A data glove's electronics module locks onto the glove with a push and a 60 degree turn, and this is the module's half of that lock. Its datum is the module's flat underside, where two 2.3 mm clearance holes lie 4 mm each side of the lock's axis; 2 x 6 mm screws come down through the 1.6 mm wall. The glove's half has a deck 1.6 mm thick, whose lower face lies 3.1 mm below the datum. The deck has a round eye of 13.5 mm, crossed by a slot 6.75 wide and 19.6 long. The glove's cloth begins 6.5 mm below the datum. Sprung seats pull on the lock with 25 N at all times, and a snagged cable can add 30 N. It is turned by hand at every wash; 600 are needed a year.

The stud must pass the keyhole, turn under the deck and carry 55 N. A 13 mm hub, 4.6 mm long, fills the eye with 0.25 mm of play all round. Two lugs span 18.6 mm and are 6 mm wide, so they drop through the slot and then overlap the deck by about 2.5 mm each.

Each lug is 1.5 mm thick, which brings its upper face to the deck's lower face. Both edges slope down to 0.9 mm, so the lug rides under the deck against the spring force in either direction.

Half the load acts about 1.5 mm from the hub: 27.5 × 1.5 = 41 N mm. The lug's section, with its ramps, has a modulus of about 1.6 mm³, so it sees 26 MPa. PA12 takes that. An off-centre snag loads one lug more, which needs a test.

Two 1.7 mm pilots run right through for the screws. The part is printed in nylon powder, because 600 small pieces don't repay a mould.

CAD program (CadQuery, mm):

```python
"""Bayonet stud. Hangs under the base, from z = 0; both lugs have a ramp on each edge."""

import cadquery as cq

PILOT = 1.7
STUD_D, STUD_HEIGHT, STUD_LUG, STUD_SCREWS = 13, 4.6, (18.6, 6, 1.5), 4


def mirrored(half):
    """A whole profile from its right half."""
    return half + [(-u, v) for u, v in half[::-1]]


span, width, thick = STUD_LUG
hub = (
    cq.Workplane("XY")
    .circle(STUD_D / 2)
    .extrude(-STUD_HEIGHT)
    .faces("<Z")
    .edges()
    .chamfer(0.6)
)
stud = (
    cq.Workplane("YZ", origin=(0, 0, -STUD_HEIGHT))
    .polyline(mirrored([(width / 2, 0), (width / 2, thick - 0.6), (width / 2 - 1.6, thick)]))
    .close()
    .extrude(span, both=True)
    .intersect(cq.Workplane("XY").circle(span / 2).extrude(-STUD_HEIGHT))
    .union(hub)
    .copyWorkplane(cq.Workplane("XY"))
    .rarray(2 * STUD_SCREWS, 1, 2, 1)
    .hole(PILOT)
)

result = stud
```
